Two stays, one at each side, brake a drop-down cabinet door and stop it at 85°. We need 600 a year.

Requirements, measured from the pin on the door:
- The pin is a 6 mm shoulder, 3 mm long under its head. The stay turns on it.
- A second 6 mm shoulder, fixed to the frame, guides the stay. It is 25.6 mm from the pin with the door shut and 135.5 mm at 85°, where the stay must stop the door.
- The shut position is set by a magnet, not by the stay.
- The guide's shoulder is 16 mm long. It also carries two nylon washers, 12 x 1.6 mm, one on each face of the stay, and a spring that gives 25 N at a length of 10.9 mm.
- Friction must stay even over years of use.
- Pull at the stop: 84 N, from a 50 N hand on the open door and the door's weight.
- Wiped with water and 70% ethanol.

A flat strip with a hole and a slot does the whole job, so the stay is laser-cut from 304 stainless and tumbled. It stays bare: a coat would wear under the nylon washers and change the friction, which is 2 x 0.2 x 25 = 10 N a stay.

The thickness follows from the guide: 16 - 2 x 1.6 - 10.9 = 1.9 mm. That also turns freely under the door pin's 3 mm shoulder.

Hole and slot are 6.3 mm wide for 6 mm shoulders. The slot's far end meets the guide at 135.5 mm. Its near end leaves 2 mm spare when the door is shut, so the magnet sets that position.

At 15 mm wide, the strip extends 1.5 mm past the washers on each side. The land beyond the slot is 4.35 mm. Taken as a beam over 10.65 mm, it sees 84 x 10.65 / 4 = 224 N mm; over 6 mm³ that is 37 MPa.

CAD program (FreeCAD, mm):

```python
"""Door stay."""

from math import cos, hypot, radians, sin

import FreeCAD as App
import Part
from FreeCAD import Vector

T = 1.21
T_HEAVY = 1.9
SEAL_GAP = 4.5
PIVOT = (16, 11)
DOOR_SWING = 85
SHOULDER_D = 6
PIVOT_HOLE = 6.3
LUG_EYE = 11
STAY_WIDE = 15
STAY_PIN, STAY_GUIDE = (SEAL_GAP - LUG_EYE, 95), (-T - LUG_EYE, 120)


def swung(point, angle):
    """A point of the door after it has dropped by angle."""
    x, z, a = point[0] - PIVOT[0], point[1] - PIVOT[1], radians(angle)
    return PIVOT[0] + x * cos(a) + z * sin(a), PIVOT[1] - x * sin(a) + z * cos(a)


def stay_reach(angle):
    x, z = swung(STAY_PIN, angle)
    return hypot(STAY_GUIDE[0] - x, STAY_GUIDE[1] - z)


def slot(x1, x2, width):
    """A round-ended bar along x, with its end centres at x1 and x2."""
    r = width / 2
    wire = Part.Wire([
        Part.LineSegment(Vector(x1, -r, 0), Vector(x2, -r, 0)).toShape(),
        Part.Arc(Vector(x2, -r, 0), Vector(x2 + r, 0, 0), Vector(x2, r, 0)).toShape(),
        Part.LineSegment(Vector(x2, r, 0), Vector(x1, r, 0)).toShape(),
        Part.Arc(Vector(x1, r, 0), Vector(x1 - r, 0, 0), Vector(x1, -r, 0)).toShape(),
    ])
    return Part.Face(wire).extrude(Vector(0, 0, T_HEAVY))


near, far = stay_reach(0) - 2, stay_reach(DOOR_SWING) - (PIVOT_HOLE - SHOULDER_D) / 2
stay = slot(0, far, STAY_WIDE)
stay = stay.cut(slot(near, far, PIVOT_HOLE))
stay = stay.cut(Part.makeCylinder(PIVOT_HOLE / 2, T_HEAVY))

result = stay
Part.show(result)
```
